- Hangs across the front of a slope mower. It lets grass in and holds back what the blades throw, at up to 80 m/s.
- Datum: the ground, and the machine's centre line.
- Seven M8 bolts hold it, 174 mm above the ground, at 0, 150, 300 and 437 mm to each side.
- It is clamped between a steel bar and a steel strip, both 924 mm wide and reaching from 148 to 198 mm above the ground. It must not stand out beyond them.
- Its lower edge should clear hard ground by 10 to 30 mm.
- It must yield to humps and spring back, in sun, rain and mud.
- 300 a year.

The flap has to give way to the ground thousands of times and still hang closed. That calls for rubber, not a hinged plate. Natural rubber resists tearing, and 5 mm is heavy enough to fall back by its own weight. Sun and ozone crack plain natural rubber, first where it bends, so the sheet must be a carbon-black compound with antiozonant.

The width is 920 mm, 2 mm inside the clamping bars at each end. It runs from their top edge down to 15 mm above the ground, 183 mm in all, of which 133 mm hang free below the clamp. The lower corners have a 12 mm radius, so that no sharp tip catches and starts a tear.

A steel-rule die cuts outline and seven 9 mm holes in one stroke. It costs little, and all holes keep their pitch.

I leave the flap unslit, so no slit opens for a stone. The price is that it presses tall grass down just before the cut. Whether 5 mm stops a stone at 80 m/s must be tested. The 15 mm under the lower edge stay open, and a small stone can still fly out there.

The model, in CadQuery:

```python
"""Front flap."""

import cadquery as cq

FLAP_HALF = 462
FLAP_TOP = 198
FLAP_H = 183
RUBBER = 5
FLAP_BOLT_X = (-437, -300, -150, 0, 150, 300, 437)
FLAP_BOLT_Z = 174


flap_holes = (
    cq.Workplane("XZ")
    .pushPoints([(x, FLAP_BOLT_Z) for x in FLAP_BOLT_X])
    .circle(9 / 2)
    .extrude(RUBBER)
)

flap = (
    cq.Workplane("XZ")
    .center(0, FLAP_TOP - FLAP_H / 2)
    .rect(2 * (FLAP_HALF - 2), FLAP_H)
    .extrude(RUBBER)
    .edges("|Y and <Z")
    .fillet(12)
    .edges("|Y and >Z")
    .fillet(6)
    .cut(flap_holes)
)

result = flap
```
